In an air cylinder whose rod takes blows from the side, this ring is the piston's bearing and keeps metal from touching the bore.

- Groove in the piston: 37 mm across its floor, 4.2 mm wide, between lands of 39.2 mm. The ring has to pass over a land when fitted.
- Cylinder bore: 40 mm, honed and hard anodised.
- Side load: 1.2 kN with the rod raised.
- Sliding: 25 mm strokes at up to 500 mm/s, greased once, with unoiled air.
- It must not jam between -20 and +70 °C. A separate seal holds the air.
- 3,000 a year.

Acetal slides well on a hard-anodised bore with little grease, and it is stiff enough for the load: 1,200 N on 39.75 x 4 mm is about 7.5 MPa.

The ring is 37 mm inside and 39.75 mm outside. It stands 0.28 mm proud of the piston's lands and has 0.25 mm of play across the bore. At 4 mm wide it fills the groove but for 0.2 mm.

A 2 mm split lets it spring open over the land. The split also takes up heat: 50 K lengthens the ring's 120 mm girth by about 0.7 mm, which would otherwise use up most of its play in the bore. It is injection moulded with the split in place, so nothing is cut afterwards, and gated opposite the split.

The model, in build123d:

```python
"""Wear ring."""

from build123d import *

BORE = 40
WEAR_BORE, WEAR_D, WEAR_W, WEAR_SPLIT = 37, BORE - 0.25, 4, 2
bore = WEAR_BORE
outer_d = WEAR_D
width = WEAR_W
split = WEAR_SPLIT

with BuildPart() as ring:
    with BuildSketch():
        Circle(outer_d / 2)
        Circle(bore / 2, mode=Mode.SUBTRACT)
        if split:
            Rectangle(split, outer_d, align=(Align.CENTER, Align.MAX), mode=Mode.SUBTRACT)
    extrude(amount=width)

result = ring.part
```
